Air at up to 8 bar in a 6 mm bore pushes this moving part out by 10 mm, and a spring returns it. Positions run from its front end, retracted.

- Tools: M2.5 female thread, full to 5 mm deep; a 3.5 mm spanner holds the rod. The housing's face is at 3, a wiper lip at 3.15.
- Bush: bore 4.00 mm, rear face at 5.8, with a 45° mouth opening to 4.6 mm. It ends the outward stroke.
- Spring: 4.81 mm inside, 5.65 mm outside, rear end at 22.6, up to 3.8 N.
- Behind the spring it carries an acetal guide ring (bore 4.8, outside 5.94, length 0.8), then a lip seal (6 × 3.6 × 1.3). Both are fitted from the rear.
- Rear stop: a 3 mm boss at 25.7.
- Blows of about 1,000 N at the front stop and 900 N at the rear one; 23 N of steady thrust.

Yearly need: 5,000.

Rod and piston are one turned piece of stainless steel 303. A joint between them would take length and would have to survive every blow. The largest diameter is only 5.8 mm, so thin bar is enough.

The rod is ground to 3.96 mm, 0.04 mm under the bush. Its flats are 3 mm long and end at the housing's face, short of the wiper lip.

A 4.55 mm collar centres the spring with 0.26 mm of play. Its 45° front cone lets the coils run on, and seats in the bush's mouth after 10 mm. Cone and rod are ground in one plunge.

A 5.8 mm flange, 0.3 mm thick, takes the spring in front and the guide ring behind, and stays 0.1 mm clear of the bore all round. The ring sits on a 4.78 mm seat. Then comes a 3.6 mm seal groove, 1.5 mm wide. The last flange is 4.7 mm, so the ring slides over it while the seal is held.

The part in OpenSCAD (millimetres):

```openscad
// Piston rod. Rod and piston in one. Origin: the middle of the rod's end; z runs toward the piston.

$fn = 96;
eps = 0.01;

STROKE = 10;
DRILL_POINT = 140;
TAP_LEAD = 1.5;  // pitches: the lead of a form E bottoming tap
TAP_ROOM = 1.5;  // pitches: the hole under its tip
LEAD_ANGLE = 30;  // lead-ins
LEAD_L = 0.3;
FRONT_WALL = 0.8;  // backs the bush against the blow at the end of the stroke
BUSH_L = 2;
BUSH_MOUTH_D = 4.6;
ROD_NOMINAL = 4;
ROD_PLAY = 0.04;
ROD_OUT = 3;
ROD_CHAMFER = 0.2;
FLATS_AF = 3.5;
FLATS_L = 3;
ROD_THREAD_D = 2.5;
ROD_PITCH = 0.45;
ROD_SINK_D = 2.8;
ROD_THREAD = 5;  // of full thread
COLLAR_D = 4.55;  // centres the spring; its 45 degree cone lets the coils on, and ends the stroke in the bush's mouth
FLANGE_D = 5.8;  // seats the spring and backs the guide ring; it stands clear of the bore
FLANGE_L = 0.3;
SEAL_GROOVE_D = 3.6;  // the groove of a 6 x 3.6 x 1.3 lip seal
SEAL_GROOVE_W = 1.5;
BACK_D = 4.7;  // the flange that keeps the seal on
BACK_L = 0.5;
RING_BORE = 4.8;
RING_L = 0.8;
RING_SEAT_PLAY = 0.02;
SPRING_FITTED = 16.8;
SPRING_Y = FRONT_WALL + BUSH_L;
COLLAR_Y = SPRING_Y + STROKE - (BUSH_MOUTH_D - COLLAR_D) / 2;
PISTON_Y = SPRING_Y + SPRING_FITTED;
RING_Y = PISTON_Y + FLANGE_L;
SEAL_Y = RING_Y + RING_L;
BACK_Y = SEAL_Y + SEAL_GROOVE_W;
BOSS_Y = BACK_Y + BACK_L;
ROD_D = ROD_NOMINAL - ROD_PLAY;
ROD_L = ROD_OUT + BOSS_Y;
RING_SEAT_D = RING_BORE - RING_SEAT_PLAY;
COLLAR_CONE = (COLLAR_D - ROD_D) / 2;
LEAD_STEP = LEAD_L * tan(LEAD_ANGLE);
ROD_TAPPED = ROD_THREAD + TAP_LEAD * ROD_PITCH;
ROD_DRILLED = ROD_TAPPED + TAP_ROOM * ROD_PITCH;

// How far a drill's point reaches past its full diameter.
function point_length(d) = d / 2 / tan(DRILL_POINT / 2);

collar = ROD_OUT + COLLAR_Y;
piston = ROD_OUT + PISTON_Y;
ring = ROD_OUT + RING_Y;
groove = ROD_OUT + SEAL_Y;
back = ROD_OUT + BACK_Y;
ring_seat = RING_SEAT_D / 2;
core = (ROD_THREAD_D - ROD_PITCH) / 2;

module body() {
    rotate_extrude()
        polygon([
            [0, 0], [ROD_D / 2 - ROD_CHAMFER, 0], [ROD_D / 2, ROD_CHAMFER], [ROD_D / 2, collar - COLLAR_CONE],
            [COLLAR_D / 2, collar], [COLLAR_D / 2, piston],
            [FLANGE_D / 2, piston], [FLANGE_D / 2, ring], [ring_seat, ring], [ring_seat, groove],
            [SEAL_GROOVE_D / 2, groove], [SEAL_GROOVE_D / 2, back],
            [BACK_D / 2, back], [BACK_D / 2, ROD_L - LEAD_L], [BACK_D / 2 - LEAD_STEP, ROD_L], [0, ROD_L],
        ]);
}

// Countersink, thread and core hole
module threaded_hole() {
    rotate_extrude()
        polygon([
            [0, -eps], [ROD_SINK_D / 2, -eps], [ROD_SINK_D / 2, 0],
            [ROD_THREAD_D / 2, (ROD_SINK_D - ROD_THREAD_D) / 2],
            [ROD_THREAD_D / 2, ROD_TAPPED], [core, ROD_TAPPED], [core, ROD_DRILLED],
            [0, ROD_DRILLED + point_length(2 * core)],
        ]);
}

// Spanner flats
module spanner_flats() {
    for (side = [0, 180])
        rotate([0, 0, side])
            translate([FLATS_AF / 2, -ROD_NOMINAL / 2, -eps])
                cube([ROD_NOMINAL, ROD_NOMINAL, FLATS_L + eps]);
}

difference() {
    body();
    threaded_hole();
    spanner_flats();
}
```
